An over-centre lever locks each folding arm of a field drone, and this pin is what the lever turns on. It passes through two aluminium fork cheeks, each 7 mm thick and 70 mm apart over their outer faces, with the lever filling the gap between them almost completely. The holes are 6.1 mm. As the lever passes dead centre the pin takes 6.3 kN across its axis, half at each cheek. It is fitted from one side by hand, stays in through vibration and must come out again for repair. It lives among crop chemicals, and 80,000 are used a year.

Because the lever nearly touches both cheeks, the pin is cut in shear and hardly bent. Half of 6.3 kN over a 6 mm section is 3,150 / 28.3 = 111 MPa, which cold-worked 304 stands, and it needs no coating against the chemicals. On a 7 mm cheek the pressure is 3,150 / (7 x 6) = 75 MPa.

Heading from wire wastes little steel and forms the 12 mm head in the same run, with a 3 mm hexagon socket in it. The head stops the pin at one cheek.

The shank is 73 mm long, so 3 mm stands out beyond the far cheek. A groove 0.75 mm wide and 5 mm in diameter is rolled there, starting 0.1 mm clear of the cheek, for a standard E-clip. The clip pushes on from the side and pulls off for repair. A small chamfer leads the pin through the bores.

The model, in build123d:

```python
"""Lever pin."""

import math
from collections import namedtuple
from build123d import *

DRAFT = 1.5
FORK_HALF = 35
LEVER_PIN_D = 6


def polar(r, degrees):
    return r * math.cos(math.radians(degrees)), r * math.sin(math.radians(degrees))


def slope(degrees):
    return math.tan(math.radians(degrees))


def span(x0, x1, y0, y1):
    return [(x0, y0), (x1, y0), (x1, y1), (x0, y1)]


def outline(corners, r=0, inset=0, z=0):
    """A closed sketch through corners (x, y) or (x, y, radius), moved inward by inset."""
    points = [Vector(c[0], c[1], z) for c in corners]
    hand = math.copysign(1, sum(a.cross(b).Z for a, b in zip(points, points[1:] + points[:1])))
    runs = []
    for k, p in enumerate(points):
        a, b = (p - points[k - 1]).normalized(), (points[(k + 1) % len(points)] - p).normalized()
        turn = math.atan2(a.cross(b).Z, a.dot(b))
        p = p + Vector(0, 0, hand).cross(a + b).normalized() * (inset / math.cos(turn / 2))
        radius = corners[k][2] if len(corners[k]) > 2 else r
        if radius:
            radius = max(radius - inset * hand * math.copysign(1, turn), 0.3)
            back = radius * abs(math.tan(turn / 2))
            runs.append((p - a * back, p + (b - a).normalized() * (radius / math.cos(turn / 2) - radius), p + b * back))
        else:
            runs.append((p,))
    edges = []
    for run, after in zip(runs, runs[1:] + runs[:1]):
        edges += [Edge.make_three_point_arc(*run)] if len(run) > 1 else []
        edges.append(Edge.make_line(run[-1], after[0]))
    return Wire(edges)


def prism(corners, z0, z1, draft=0, r=0, inset=0, at=Plane.XY, end_r=0):
    """The sketch extruded from z0 to z1, narrowing by the draft; end_r rounds its edges at z1."""
    first = outline(corners, r, inset, z0)
    if draft:
        solid = Solid.make_loft([first, outline(corners, r, inset + abs(z1 - z0) * slope(draft), z1)], ruled=True)
    else:
        solid = Solid.extrude(Face(first), (0, 0, z1 - z0))
    return at * (solid.fillet(end_r, solid.edges().group_by(Axis.Z)[-(z1 > z0)]) if end_r else solid)


def spun(profile, at=Plane.XY):
    """The profile of (radius, z) or (radius, z, fillet) revolved about z."""
    return at * Solid.revolve(Plane.XZ * Face(outline(profile)), 360, Axis.Z)


def pocket(corners, z0, z1, draft=DRAFT, **more):
    add(prism(corners, z0, z1, draft, **more), mode=Mode.SUBTRACT)


def turned(profile, at=Plane.XY, mode=Mode.ADD):
    add(spun(profile, at), mode=mode)


Pin = namedtuple("Pin", "d length head high")
LEVER_PIN_KEY = 3
KEY_FLOOR = 1
LEVER_PIN, LEVER_PIN_GROOVE = Pin(LEVER_PIN_D, 2 * FORK_HALF + 3, 12, 2.5), (5, 0.75)


def hexagon(flats):
    return [polar(flats / math.sqrt(3), 60 * k) for k in range(6)]


def lever_pin_profile():
    d, length, head, high = LEVER_PIN
    return [(0, -length), (d / 2 - 0.5, -length), (d / 2, 0.5 - length), (d / 2, 0), (head / 2, 0), (head / 2, high - 0.6), (head / 2 - 0.6, high), (0, high)]


with BuildPart() as pin:
    turned(lever_pin_profile())
    pocket(hexagon(LEVER_PIN_KEY), LEVER_PIN.high, KEY_FLOOR, 0)
    turned(span(LEVER_PIN_GROOVE[0] / 2, 5, -2 * FORK_HALF - LEVER_PIN_GROOVE[1] - 0.1, -2 * FORK_HALF - 0.1), mode=Mode.SUBTRACT)

result = pin.part
```
